In a robot's wheel gearbox this gear takes the motor's speed down 4.8 times, in grease, with 10 N m on its shaft at peak, in both directions. It meshes at 46.3 mm centres with a hardened 15-tooth pinion of normal module 1, with a right-hand helix of 20° and a face 11 mm wide; its own shaft offers a seat 15.03 mm across with a 5 × 5 × 9 mm key whose top lies 9.5 mm from the axis, and 11 mm of length between a shoulder and the face of a ball bearing whose outer ring stands still. We need 100 a year.

4.8 × 15 gives 72 teeth, left-handed to suit the pinion. The pitch radius is 38.3 mm, so 10 N m puts 261 N on the teeth. Over a 10 mm face that is about 60 MPa of bending, which is low. Wear against a hardened pinion is the greater concern, so the gear is 16MnCr5, hobbed and then case-hardened. The flanks stay as hobbed and hardened; only the bore is ground.

The face is 10 mm wide, not 11. The last millimetre is left for a shim ring that touches only the bearing's inner ring, so the gear can't rub on the standing one.

The 15 mm bore is a press fit on the seat, and a broached keyway, 9.8 mm from the axis at its roof, backs it up against the 1.3 kN that the torque makes at the bore. Chamfers of 0.5 mm lead the shaft in. The web stays solid.

The part in FreeCAD (millimetres):

```python
"""First gear."""

import math
import FreeCAD as App
import Part
from FreeCAD import Vector

HELIX, BACKLASH = 20, 0.1  # the flanks stay as hobbed and hardened, unground


class Gear:
    """Normal module, teeth, helix (+ is right-handed), and the levels of its faces over the gearbox's mounting face."""

    def __init__(self, module, teeth, helix, z0, z1):
        self.module = module
        self.teeth = teeth
        self.helix = helix
        self.z0 = z0
        self.z1 = z1

    @property
    def r(self):
        return self.module * self.teeth / math.cos(math.radians(self.helix)) / 2

    @property
    def tip(self):
        return 2 * (self.r + self.module)

    @property
    def lead(self):
        return 2 * math.pi * self.r / math.tan(math.radians(self.helix))


GEAR_1 = Gear(1, 72, -HELIX, 13, 23)
GEAR_1_BORE = 15

# A DIN 6885 key on +x: its width, and the radius of the keyway's roof
KEY_1_WIDTH, KEY_1_ROOF = 5, 9.8


def spline(points):
    curve = Part.BSplineCurve()
    curve.interpolate(points)
    return curve.toShape()


def helical_teeth(gear):
    """Involute teeth of 20 degrees; one stands on +x at the lower face."""
    pressure = math.atan(math.tan(math.radians(20)) / math.cos(math.radians(gear.helix)))
    base, tip, root = gear.r * math.cos(pressure), gear.tip / 2, gear.r - 1.25 * gear.module
    start, step = max(base, root), 2 * math.pi / gear.teeth

    def half_tooth(radius):
        angle = math.acos(base / radius)
        return step / 4 - BACKLASH / (2 * gear.r) + math.tan(pressure) - pressure - math.tan(angle) + angle

    def point(radius, angle):
        return Vector(radius * math.cos(angle), radius * math.sin(angle), gear.z0)

    radii, edges = [start + (tip - start) * (k / 4) ** 1.5 for k in range(5)], []
    for a in (k * step for k in range(gear.teeth)):
        rise = [point(q, a - half_tooth(q)) for q in radii]
        fall = [point(q, a + half_tooth(q)) for q in radii[::-1]]
        following = point(start, a + step - half_tooth(start))
        edges += [spline(rise), Part.Arc(rise[-1], point(tip, a), fall[0]).toShape(), spline(fall),
                  Part.Arc(fall[-1], point(root, a + step / 2), following).toShape()]

    # a straight sweep along the axis, turned by a helix
    width = gear.z1 - gear.z0
    axis = Part.Wire([Part.makeLine(Vector(0, 0, gear.z0), Vector(0, 0, gear.z1))])
    helix = Part.makeHelix(abs(gear.lead), width, 1, 0, gear.lead < 0)
    helix.translate(Vector(0, 0, gear.z0))
    sweep = Part.BRepOffsetAPI.MakePipeShell(axis)
    sweep.setAuxiliarySpine(helix, True, 0)
    sweep.add(Part.Wire(edges))
    sweep.build()
    sweep.makeSolid()
    return sweep.shape()


def gear_bore(gear, d, chamfer=0.5):
    """The bore with a chamfer at each end, as a solid to cut away."""
    r = d / 2
    outline = [(0, gear.z0), (r + chamfer, gear.z0), (r, gear.z0 + chamfer),
               (r, gear.z1 - chamfer), (r + chamfer, gear.z1), (0, gear.z1), (0, gear.z0)]
    section = Part.Face(Part.makePolygon([Vector(x, 0, z) for x, z in outline]))
    return section.revolve(Vector(0, 0, 0), Vector(0, 0, 1), 360)


keyway = Part.makeBox(KEY_1_ROOF, KEY_1_WIDTH, GEAR_1.z1 - GEAR_1.z0, Vector(0, -KEY_1_WIDTH / 2, GEAR_1.z0))

result = helical_teeth(GEAR_1).cut(gear_bore(GEAR_1, GEAR_1_BORE)).cut(keyway)
Part.show(result)
```
